The front lid of a robotic mower hinges at the nose, and this visible trim piece covers the hinge and keeps its pins from lifting out. Measure from the hinge line. The lid's 6 mm pins lie at 35.5 to 44 mm on each side, on rests on the deck below, and the lid opens 83°. The lid surrounds the rear of this part, its inner edges 43 mm to each side and 30 behind; beside this part, its front edges lie 4.5 ahead. The deck rises from 33.5 mm below the line at 45 ahead to 3.5 below at 33 behind. It offers three seats with 3.4 mm holes: 18 ahead in the middle, 14.5 below; and 15 behind at ±20, 3.5 below. The outer shell's opening begins 51 mm ahead and shifts 8 mm. It meets sun, rain and hands. Annual quantity: 20,000.

Holding down two hinge pins takes little strength, but the piece is in plain view and in the sun. ASA, moulded with a 2.5 mm wall, suits both.

The nose is rounded and leans back above a belt line. Behind it, a tongue 84 mm wide runs back between the lid's inner edges with 1 mm to spare on each side. Notches 6.3 mm wide come down over the pins and hold them on the deck's rests. They flare toward the open side, so the mould's core forms them without a slide.

The shoulders beside the tongue lie 6.5 mm ahead of the hinge line, to clear the lid. Its upper front corners, 4.5 mm ahead of the hinge line and 3.8 above, swing at a radius of 5.9 mm. Shoulders 6 mm ahead would leave 0.1 mm, less than the 0.15 mm that the pins can shift in their notches, and the lid could scrape. At 6.5 mm, over 0.5 mm is left; the joint beside the shut lid is then 2 mm wide at the top.

Three bosses inside take 2.9 mm screws from below, which leaves the outer face free of heads. The lower edge stands 0.4 mm off the deck, so the cap rests on its screw seats. Eleven shallow grooves at 5 mm pitch and a 0.6 mm flute mark the front.

The part in build123d (millimetres):

```python
"""Front cap. The hinge line runs along y at x = -353, z = 202.5; the nose points to -x and z is up."""

import functools
import math
from build123d import *

THIN = 2.5
DRAFT = 1.0
RIB_DRAFT, PIN_DRAFT = 0.6, 0.7
SHUT_OFF = 3.0
SPINE = [(-398, 193, 38, 190, 44, 176, 169), (-358, 209, 44, 206, 66, 193, 188), (-320, 222, 50, 218, 73, 204, 199), (-280, 235, 56, 230, 78, 215, 209),
         (-236, 245, 58, 240, 81, 228, 220), (-191, 252, 60, 248, 84, 237, 228), (-150, 256, 61, 252, 85, 241, 232), (-100, 260, 61, 256, 85, 244, 234),
         (-45, 262, 61, 257, 84, 243, 234), (15, 258, 61, 253, 83, 241, 234), (72, 250, 60, 246, 80, 236, 232)]
CAP_PLAN = [(-392, 0, 150), (-388, 50, 10), (-359.5, 76), (-359.5, 42), (-324, 42)]  # the shoulders clear the lid's front corners as they swing
CAP_BELT_Z, CAP_BROW_Z, CAP_BROW_BACK = 180, 206, 22
CAP_GROOVES, CAP_GROOVE_PITCH = 11, 5
CAP_PANEL, CAP_PANEL_DEEP = (-385, -358, -26, 26, 5), 0.6  # the shallow flute over the brow
FRONT_HINGE = (-353, 202.5)
HINGE_PIN_D = 6
HINGE_PLAY = 0.3
CAP_SEATS = [(-371, 0, 188), (-338, 20, 199), (-338, -20, 199)]
SMALL = (2.9, 9.5, 2.3, 3.4, 6.5)


def slope(degrees):
    return math.tan(math.radians(degrees))


def peg(x, y, z0, z1, d, draft=RIB_DRAFT):
    """A round of diameter d at z0 that narrows toward z1; it widens with a negative draft."""
    plane = Plane((x, y, z0), x_dir=(1, 0, 0), z_dir=(0, 0, z1 - z0))
    if not draft:
        return Solid.make_cylinder(d / 2, abs(z1 - z0), plane)
    return Solid.make_cone(d / 2, d / 2 - abs(z1 - z0) * slope(draft), abs(z1 - z0), plane)


def outline(corners, grow=0.0, z=0.0):
    """A closed line through corners (x, y, radius), anticlockwise, moved outward by grow."""
    spots = [Vector(c[0], c[1], z) for c in corners]
    runs = []
    for k, spot in enumerate(spots):
        a, b = (spot - spots[k - 1]).normalized(), (spots[(k + 1) % len(spots)] - spot).normalized()
        turn = math.atan2(a.cross(b).Z, a.dot(b))
        tip = spot + Vector(a.Y + b.Y, -a.X - b.X) * (grow / (1 + a.dot(b)))
        radius = corners[k][2] if len(corners[k]) > 2 else 0
        radius = max(radius + grow * math.copysign(1, turn), 0.3) if radius else 0
        back = radius * math.tan(abs(turn) / 2)
        runs.append((tip - a * back, tip + (b - a).normalized() * (radius / math.cos(turn / 2) - radius), tip + b * back, radius))
    edges = []
    for (start, middle, end, radius), following in zip(runs, runs[1:] + runs[:1]):
        edges += [Edge.make_three_point_arc(start, middle, end)] if radius else []
        edges.append(Edge.make_line(end, following[0]))
    return Wire(edges)


def prism(corners, z0, z1, grow=0.0, draft=DRAFT):
    """An outline at z0, drawn to z1 and narrowing by the draft."""
    if not draft:
        return Solid.extrude(Face(outline(corners, grow, z0)), (0, 0, z1 - z0))
    return Solid.make_loft([outline(corners, grow, z0), outline(corners, grow - abs(z1 - z0) * slope(draft), z1)], ruled=True)


def oblong(x0, x1, y0, y1, radius=0):
    return [(x0, y0, radius), (x1, y0, radius), (x1, y1, radius), (x0, y1, radius)]


def mirrored(half):
    """A whole outline from its +y half, given from the nose to the tail."""
    return [(x, -y, *r) for x, y, *r in half if y] + list(half[::-1])


def across(profile, y0, y1):
    """A side view (x, z), drawn from y0 to y1."""
    return Solid.extrude(Face(Wire.make_polygon([(x, y0, z) for x, z in profile])), (0, y1 - y0, 0))


def pilot(x, y, z, way, screw, deep=None):
    """The hole for a thread-forming screw that enters at z, going up (1) or down (-1)."""
    return peg(x, y, z, z + way * (deep or screw[1] - 1), screw[2] + 0.1, PIN_DRAFT)


def under(profile, drop=0.0):
    """All below a smooth side view (x, z), lowered by drop."""
    spots = [(x, -200, z - drop) for x, z in profile]
    corners = [spots[-1], (spots[-1][0], -200, 100), (spots[0][0], -200, 100), spots[0]]
    return Solid.extrude(Face(Wire([Edge.make_spline(spots), *(Edge.make_line(a, b) for a, b in zip(corners, corners[1:]))])), (0, 400, 0))


def plinth_top(drop=0.0):
    return under([(row[0], row[-1]) for row in SPINE], drop)


@functools.cache
def spine(wall):
    """The body that the cap is cut from: a crowned top, a broad bevel and a short side."""
    sections = []
    for x, crown, y1, z1, y2, z2, low in SPINE:
        foot = low - 8 + wall
        ways = [Vector(0, y1, 2 * (z1 - crown)), Vector(0, y2 - y1, z2 - z1), Vector(0, slope(4), -1)]
        normals = [Vector(0, -w.Z, w.Y).normalized() for w in ways]
        top, side = (Vector(x, y, z) - (a + b) * (wall / (1 + a.dot(b))) for y, z, a, b in zip((y1, y2), (z1, z2), normals, normals[1:]))
        base = Vector(x, side.Y + (side.Z - foot) * slope(4), foot)
        corners = [top, side, base, *(Vector(p.X, -p.Y, p.Z) for p in (base, side, top))]
        sections.append(Wire([Edge.make_three_point_arc(corners[-1], (x, 0, crown - wall), top), *(Edge.make_line(a, b) for a, b in zip(corners, corners[1:]))]))
    return Solid.make_loft(sections)


def spine_plan(plan, true_at, inset=0.0):
    """The upright outline of a piece of the spine, with its draft; the plan holds at the height true_at."""
    return prism(mirrored(plan), 150, 275, grow=(true_at - 150) * slope(DRAFT) - inset)


def hinge_notch(hinge):
    """The slot that comes down over a lid's pins."""
    x, z = hinge
    half, flare = (HINGE_PIN_D + HINGE_PLAY) / 2, 25 * slope(SHUT_OFF)
    return across([(x - half - flare, z - 25), (x + half + flare, z - 25), (x + half, z), (x - half, z)], -50, 50).fuse(hinge_pin(hinge, -50, 50, 2 * half))


def hinge_pin(hinge, y0, y1, d=HINGE_PIN_D):
    return Solid.make_cylinder(d / 2, y1 - y0, Plane((hinge[0], y0, hinge[1]), x_dir=(1, 0, 0), z_dir=(0, 1, 0)))


def roof_bosses(seats):
    return [peg(x, y, z, 280, SMALL[4] - 0.4, -RIB_DRAFT).cut(pilot(x, y, z, 1, SMALL, 20)) for x, y, z in seats]


def cap_nose(wall):
    """The cap's plan, with its front leaning back above the belt."""
    nose = [c for c in CAP_PLAN if len(c) > 2]
    plan = lambda back: mirrored([(x + back, y, r) for x, y, r in nose] + [(-345 + back, 89), (-290, 89)])
    lines = [outline(plan(0), 0.6 - wall, 160), outline(plan(0), -wall, CAP_BELT_Z - wall * 0.4), outline(plan(CAP_BROW_BACK * 1.5), -wall * 1.2, CAP_BELT_Z + (CAP_BROW_Z - CAP_BELT_Z) * 1.5)]
    return Solid.make_loft(lines, ruled=True)


def cap_seam(inset=0.0):
    return spine_plan([(-420, 95), (CAP_PLAN[2][0], 95), *CAP_PLAN[3:]], CAP_BROW_Z, inset)


spots = [(k - (CAP_GROOVES - 1) / 2) * CAP_GROOVE_PITCH for k in range(CAP_GROOVES)]
front = outline(mirrored([c for c in CAP_PLAN if len(c) > 2] + [(-345, 89)]))
grooves = [peg(front.closest_points(Vector(-420, y))[0].X - 0.45, y, 165, CAP_BELT_Z + 3, 1.5, -DRAFT) for y in spots]
with BuildPart() as cap:
    add(spine(0) & cap_seam() & cap_nose(0))
    add((spine(THIN) & cap_seam(THIN) & cap_nose(THIN)).cut(*roof_bosses(CAP_SEATS)), mode=Mode.SUBTRACT)
    add([plinth_top(-0.4), hinge_notch(FRONT_HINGE), *grooves], mode=Mode.SUBTRACT)
    add(prism(oblong(*CAP_PANEL), CAP_BROW_Z - 8, CAP_BROW_Z + 8, draft=-10).cut(spine(CAP_PANEL_DEEP)), mode=Mode.SUBTRACT)

result = cap.part
```
